- Keeps a motor coil's wire off the steel core inside one slot.
- Slot, measured from the motor's axis: floor at 54.3, inner end at 40.3; 15.6 wide at the floor and 8.1 at the inner end; corner radii 0.8 and 0.3; open to the bore through a 3 mm mouth.
- Core length 63. At each end a plastic stop stands 3.2 beyond the steel.
- A strip 7.2 wide and 1 thick later closes the slot from inside and must overlap the insulation on both sides of the mouth.
- Wire: 1.06 enamelled, on a 220 V drive; winding up to 130 °C; varnished afterwards.
- 72,000 a year.

Wire can touch steel on the slot's floor, on both tooth flanks and under the two shoes, so the liner has to cover all five faces and leave only the mouth open. I cut it from 0.25 mm polyester film on a steel-rule die and fold it hot. The film takes little room from the copper and suits 130 °C.

The strip is 69 mm long, so it stands 3 mm past the core at each end. That is the surface path from wire to steel, and it leaves 0.2 mm to each stop. Flaps fold in under the shoes as far as the 3 mm mouth. The closing strip then laps each flap by about 2 mm, so no wire can slip out between them. The outer folds have a 0.85 mm outside radius, to sit in the slot's 0.8 mm corners.

The model, in CadQuery:

```python
"""Slot liner. It lines the slot's floor and both teeth, and a flap folds under each shoe as far as the mouth."""

import math
import cadquery as cq

SHEET_T, SHEETS = 0.5, 126
STACK_L = SHEET_T * SHEETS
TEETH, TOOTH_W = 12, 13
SLOT_FROM = 40.3
SLOT_TO = 54.3
SLOT_MOUTH = 3
LINER_T, LINER_R, FLAP_R = 0.25, 0.6, 0.3
LINER_OVER = 3


def tan(degrees):
    return math.tan(math.radians(degrees))


HALF_SLOT = 180 / TEETH


def slot_half_width(radius, inset=0):
    """Teeth have parallel sides, so a slot widens outward."""
    return radius * tan(HALF_SLOT) - (TOOTH_W / 2 + inset) / math.cos(math.radians(HALF_SLOT))


def slot_corners(inset=0):
    inner, outer = SLOT_FROM + inset, SLOT_TO - inset
    return [(inner, -slot_half_width(inner, inset)), (outer, -slot_half_width(outer, inset)), (outer, slot_half_width(outer, inset)), (inner, slot_half_width(inner, inset))]


LINER_L = STACK_L + 2 * LINER_OVER

inside = (
    cq.Workplane("XY")
    .polyline(slot_corners(LINER_T))
    .close()
    .extrude(LINER_L)
    .edges("|Z and >X")
    .fillet(LINER_R)
    .edges("|Z and <X")
    .fillet(FLAP_R)
)
mouth = cq.Workplane("XY").center(SLOT_FROM, 0).rect(4 * LINER_T, SLOT_MOUTH).extrude(LINER_L)

liner = (
    cq.Workplane("XY")
    .polyline(slot_corners())
    .close()
    .extrude(LINER_L)
    .edges("|Z and >X")
    .fillet(LINER_R + LINER_T)
    .edges("|Z and <X")
    .fillet(FLAP_R + LINER_T)
    .cut(inside)
    .cut(mouth)
)

result = liner
```
